- Job: a hinge pin for the linkage by which a servo draws the lock of a drone's cargo doors. The same pin serves both ends of the link.
- At either end it joins the link, 1.5 mm thick with a 3.2 mm hole, to a part 3 mm thick with a 3.0 mm hole. There is 0.1 mm between them.
- At the servo's end the pin goes in from the link's side. The servo's case lies only 2.8 mm behind the 3 mm part, and the pin sweeps across it.
- The link pushes and pulls with 130 N at full stroke, and with up to 400 N if the lock jams as it starts. It turns by up to 121 degrees against the servo's part.
- It has to be removable with the linkage in place, and stay in under vibration.
- Open to damp and dust. Four per drone make 240 a year.

The narrow gap before the servo's case rules out a nut. A plain headed pin with an E-clip is the shortest thing that can be taken out again. The two parts are 4.6 mm thick with their gap, and the clip's groove starts at 4.7 mm, so the joint turns freely but can't rattle much.

Behind the groove 1.5 mm of shank remain to back the clip. The pin then stands 2.25 mm out of the joint and passes the servo's case with 0.55 mm to spare.

The shank is 2.95 mm. The link pulls 0.85 mm from the 3 mm part, so a jam bends the shank with 400 x 0.85 / 2.52 mm³ = 135 MPa, still below this steel's yield. The head is 5 mm across and 1 mm high, enough to cover the link's 3.2 mm hole, and sets the bar size. It is turned from 303 stainless, which cuts cleanly and needs no coating that would wear off.

CAD program (CadQuery, mm):

```python
"""Link pin."""

import cadquery as cq

TONGUE_T = 3
LINK_T = 1.5
LINK_PIN_D = 3


def half_section(corners):
    """The half section of a round piece, from corners (diameter, z)."""
    return cq.Workplane("XZ").polyline([(d / 2, z) for d, z in corners]).close()


def clip_pin(d, grip, head_d, head_h, groove_d, groove_w):
    """Half section of a headed pin that an E-clip keeps: the head on z = 0, the shank down."""
    end = -grip - groove_w - 1.5
    return [(0, head_h), (head_d - 0.6, head_h), (head_d, head_h - 0.3), (head_d, 0), (d, 0), (d, -grip), (groove_d, -grip),
            (groove_d, -grip - groove_w), (d, -grip - groove_w), (d, end + 0.4), (d - 0.8, end), (0, end)]


LINK_GRIP = TONGUE_T + LINK_T + 0.2
LINK_PIN = clip_pin(LINK_PIN_D - 0.05, LINK_GRIP, 5, 1, 2.3, 0.65)  # groove for DIN 6799 2.3

result = half_section(LINK_PIN).revolve(360, (0, 0, 0), (0, 1, 0))
```
